Close the underside of a furnace's control base. A fan blows into the base at up to 75 Pa, and its air must go up through the deck, not out below. Mains wiring lies inside, and the floor has to come off for service while the feet stay on.

Take the middle of the base as datum, x across and y along:

- A flat rim surrounds the opening. Its inner edges are at x ±209 and y ±256.5.
- The rim has 3.2 mm screw holes at x ±217 with y −190, 0 and 190, and at x 0 with y ±264.5.
- Four corner feet, 30 mm high, stand under the rim. Their soles turn inward at bench level, as far as x ±228 and y ±275.5. The floor has to pass up between them.

The furnace stands on a dry laboratory bench. We build 3,600 a year, with one floor each.

The outline is settled between two limits: the plate must cover the opening, yet pass between the feet's soles. At 452 × 547 mm it overlaps the rim by 17 mm all round and clears the soles by 2 mm a side. A plate more than 4 mm larger would catch on them.

It is flat 1.5 mm DC01 steel, laser-cut and powder-coated. No folds are needed, because the load is small: the fan's full pressure gives 75 × 0.452 × 0.547 = 18.5 N and the plate weighs about 29 N, together 6 N for each of the eight screws. The screws are there mainly to hold the long edges against the rim, so that little air escapes.

The plate has no vents, since any opening here would take air from the deck.

The holes are 5 mm for 4.2 mm tapping screws. That leaves 0.4 mm all round for scatter in the welded rim. The corners are rounded to 2 mm.

The coat would insulate the plate from the earthed base, and a loose mains wire could then make it live. So the screw at x −217, y −190 gets an M4 toothed lock washer under its head. The washer bites through the coat, and the screw's thread cuts into the rim's bare metal. It must go back whenever the floor has been off.

CAD program (CadQuery, mm):

```python
"""Bottom plate. Shuts the base, so that the fan's air goes up through the deck"""

import cadquery as cq

WIDTH = 490
DEPTH = 510
APRON = 75
SHEET = 1.5
BASE_D = DEPTH + APRON
CLEAR = 5
BOTTOM_INSET = 19
BOTTOM_SCREWS = [(x, y) for x in (-217, 217) for y in (-190, 0, 190)] + [(0, -264.5), (0, 264.5)]

w = WIDTH - 2 * BOTTOM_INSET
h = BASE_D - 2 * BOTTOM_INSET

result = (
    cq.Workplane("XY")
    .rect(w, h)
    .extrude(SHEET)
    .edges("|Z")
    .fillet(2)
    .faces(">Z")
    .workplane(origin=(0, 0, SHEET))
    .pushPoints(BOTTOM_SCREWS)
    .hole(CLEAR)
)
```
